The door of a furnace's control box has to keep workshop dust out, and one small quarter-turn lock pulls it shut. A seal is needed between door and box.

- Seat on the box: a flat steel ring, 370 x 490 outside, 346 x 466 inside.
- The door meets it with a bare sheet edge 1.5 thick, running round a rectangle of 364 x 484 over the outside.
- When locked, that edge stops 3.5 from the seat.
- The seal may take no more than 100 N to compress all round.
- It stays on the box when the door opens, and must leave the opening free.
- Air at up to 40 °C, indoors.
- 60 a year.

A thin door edge needs something soft enough to sink into. I use self-adhesive EPDM sponge foam, 5 thick. With the edge stopping 3.5 from the seat, it goes in by 1.5.

The force follows from the edge, 1696 long and 1.5 wide, but so thin an edge also drags down the foam beside it. If the load spreads by 1 to each side for every 2 of depth, it is 6.5 wide at the bottom, and the edge works like one 5 / ln(6.5 / 1.5) = 3.4 wide, on 5770 mm². A common soft sponge, with 30 kPa at this compression of 30%, would take about 170 N, too much for the lock's 100 N. So the sponge must be a very soft grade, with no more than 10 kPa at 30%: that makes about 58 N.

The shape copies the seat, 370 x 490 outside and 12 wide, with inner corners of radius 2. The door's edge lands 3 in from the outside and leaves 7.5 of foam behind it, so a door that hangs slightly off still seals.

It is cut as one closed frame from sheet. Strips would waste less foam, but would leave a joint at each corner for dust to pass.

CAD program (build123d, mm):

```python
"""Control box gasket."""

from build123d import *

CUT_CORNER = 2  # radius of a laser-cut corner
BODY_D = 910
CAB_Y0, CAB_Y1 = 540, BODY_D
CAB_Z0, CAB_Z1 = 1182, 1672
CAB_L = CAB_Y1 - CAB_Y0
CAB_H = CAB_Z1 - CAB_Z0
GASKET_T, GASKET_B = 5, 12  # very soft EPDM sponge, 10 kPa at 30% compression, on the box's frame; the door's bare edge sinks 1.5 into it with about 60 N
inset = 0
t = GASKET_T

with BuildPart() as frame:
    with BuildSketch():
        Rectangle(CAB_L - 2 * inset, CAB_H - 2 * inset)
        RectangleRounded(CAB_L - 2 * GASKET_B, CAB_H - 2 * GASKET_B, CUT_CORNER, mode=Mode.SUBTRACT)
    extrude(amount=t)

result = frame.part
```
